- The fixed post round which a water timer's clockwork turns.
- Datum: its seat on the body, z up, on the dial's axis.
- Body: two 2.9 mm screws at y = ±16. At x = −9 a 2 mm sliding rod passes through. Its O-ring lies in a pocket 4.4 mm across and 2.8 mm deep, and needs 2 mm of that depth.
- Main shaft: steel, 5 mm, with a hexagon head 7 mm across flats and 2 mm high at z = 0. From z = 14.6 up it has two flats, 4 mm apart. It must not turn under 500 N mm.
- A turning base rests from z = 2.6 on a ring 12.4 to 14.6 mm across. Its bore is 9.2 mm from z = 4.9 up; below that it holds a greased O-ring, 9 × 2 mm, which rubs on the post and keeps spray out.
- A spring arbor, bore 9.1 mm, spans z = 7.2 to 13.5. Its 30° wide inward dog reaches a radius of 3.5 mm, needs 36° of free travel, then bears 160 N mm.
- A frame plate, bore 8.95 mm, turns at z = 13.8 to 15.1; a clutch presses down at z = 15.1 with 130 N.
- Damp and greased. Yearly need: 200,000.

Three turning parts run on this post with a few tenths of a millimetre of play, in a damp place. I choose glass-filled PBT, which swells far less in moisture than nylon. It is moulded over the main shaft, whose hexagon then can't turn and needs no fastening.

The post is 9 mm across at its foot and tapers slightly to leave the mould. Below it, a hub 14.6 mm across carries the turning base with 0.3 mm of end float. A keyway 71° wide at its open top narrows with its draft to 68° at the dog's lower end. It takes the 30° dog and leaves 38° of travel, so the dog has its 36° with a margin of 2°. At its end the dog presses with about 40 N on some 5 mm², or 8 MPa.

The 2 mm foot stretches to the two screws and out to the rod. There a round register 0.8 mm deep closes the pocket to the 2 mm that the O-ring needs, so no separate retaining plate is wanted.

CAD program (FreeCAD, mm):

```python
"""Shaft sleeve."""

import FreeCAD as App
import Part
from FreeCAD import Vector
from math import asin, cos, degrees, radians, sin, tan

DRAFT = 0.6
SLOPE = tan(radians(DRAFT))
BODY_DOWN = 16
PAD_Z = 10
FACE_Z = -10.2
CLEAR_D = 3.2
FOOT_SCREW_Y = 16
FOOT_SCREWS = [(0, -FOOT_SCREW_Y), (0, FOOT_SCREW_Y)]
COVER_H = 16
AXIS_Z = COVER_H + BODY_DOWN
MANUAL = 36
VALVE_X, VALVE_Z = -9, AXIS_Z + FACE_Z
SPRING_SEAT = -15.2
SPRING_L = 6
ROD_D = 2
ROD_L = 32
ROD_HOLE = 2.2
ROD_Z = VALVE_Z + SPRING_SEAT + SPRING_L
GLAND_W = 1.2
REGISTER = 0.8
FOOT_Z, FOOT_T, FOOT_R, FOOT_W, POST_D, KEYWAY_R = AXIS_Z + PAD_Z, 2, 11, 10, 9, 3.35
BASE_Z = ROD_Z + ROD_L
HUB_R = 7.3
FLOOR_TOP = 4.6
BASE_H = 11.2
ARBOR_Z = BASE_Z + FLOOR_TOP
DOG_HALF = 15
PLATE_T = 1.5
TRAIN_Z = BASE_Z + BASE_H + PLATE_T
END_FLOAT = 0.3
SHAFT_D, SHAFT_HEX, SHAFT_FLATS = 5, 7, 4
CLUTCH_SEAT = -0.2


def peg(d, z0, z1):
    """A drafted round, d across at z0, that narrows toward z1."""
    h = abs(z1 - z0)
    return Part.makeCone(d / 2, d / 2 - SLOPE * h, h, Vector(0, 0, z0), Vector(0, 0, z1 - z0))


def sector(r0, r1, start, end, z, inset=0):
    """The outline of a ring's sector at height z, with every side moved in by `inset`."""
    r0, r1 = r0 + inset, r1 - inset
    turn0, turn1 = degrees(asin(inset / r0)), degrees(asin(inset / r1))
    middle = (start + end) / 2

    def polar(r, angle):
        return Vector(r * cos(radians(angle)), r * sin(radians(angle)), z)

    a, b = polar(r0, start + turn0), polar(r1, start + turn1)
    c, d = polar(r1, end - turn1), polar(r0, end - turn0)
    return Part.Wire([
        Part.LineSegment(a, b).toShape(),
        Part.Arc(b, polar(r1, middle), c).toShape(),
        Part.LineSegment(c, d).toShape(),
        Part.Arc(d, polar(r0, middle), a).toShape(),
    ])


def foot_arm(length):
    """A round-ended arm of the foot, centred, along X."""
    x, r = (length - FOOT_W) / 2, FOOT_W / 2
    outline = Part.Wire([
        Part.LineSegment(Vector(-x, -r, 0), Vector(x, -r, 0)).toShape(),
        Part.Arc(Vector(x, -r, 0), Vector(x + r, 0, 0), Vector(x, r, 0)).toShape(),
        Part.LineSegment(Vector(x, r, 0), Vector(-x, r, 0)).toShape(),
        Part.Arc(Vector(-x, r, 0), Vector(-x - r, 0, 0), Vector(-x, -r, 0)).toShape(),
    ])
    return Part.Face(outline).extrude(Vector(0, 0, FOOT_T))


def make_shaft(flats, end):
    # Origin: under its hexagon head; it never turns
    corner_r = SHAFT_HEX / cos(radians(30)) / 2
    corners = [Vector(corner_r * cos(radians(60 * i)), corner_r * sin(radians(60 * i)), 0) for i in range(6)]
    head = Part.Face(Part.makePolygon(corners + corners[:1])).extrude(Vector(0, 0, FOOT_T))
    rod = Part.makeCylinder(SHAFT_D / 2, end)
    for y in (SHAFT_FLATS / 2, -SHAFT_FLATS / 2 - SHAFT_D):
        rod = rod.cut(Part.makeBox(2 * SHAFT_D, SHAFT_D, end - flats + 1, Vector(-SHAFT_D, y, flats)))
    return head.fuse(rod)


# Origin: the middle of its foot, whose register closes the rod's gland; it is moulded over the main shaft
top, keyway = TRAIN_Z + CLUTCH_SEAT - FOOT_Z, ARBOR_Z - FOOT_Z - END_FLOAT - 0.1
sleeve = foot_arm(2 * FOOT_SCREW_Y + FOOT_W).rotated(Vector(0, 0, 0), Vector(0, 0, 1), 90)
sleeve = sleeve.multiFuse([
    foot_arm(abs(VALVE_X) + FOOT_W).translated(Vector(VALVE_X / 2, 0, 0)),
    Part.makeCylinder(FOOT_R, FOOT_T),
    peg(2 * HUB_R, FOOT_T, BASE_Z - FOOT_Z - END_FLOAT),
    peg(POST_D, FOOT_T, top),
]).removeSplitter()

# a wide keyway gives the arbor its free travel
span = (KEYWAY_R, POST_D, -DOG_HALF - 1, DOG_HALF + MANUAL + 4)
travel = Part.makeLoft([sector(*span, top), sector(*span, keyway, SLOPE * (top - keyway))], True)
sleeve = sleeve.cut(travel)

sleeve = sleeve.cut(make_shaft(top - 0.5, top + 1))
for x, y in FOOT_SCREWS:
    sleeve = sleeve.cut(Part.makeCylinder(CLEAR_D / 2, FOOT_T, Vector(x, y, 0)))
sleeve = sleeve.fuse(peg(ROD_D + 2 * GLAND_W - 0.15, 0, -REGISTER).translated(Vector(VALVE_X, 0, 0)))
sleeve = sleeve.cut(Part.makeCylinder(ROD_HOLE / 2, REGISTER + FOOT_T, Vector(VALVE_X, 0, -REGISTER)))

result = sleeve
Part.show(result)
```
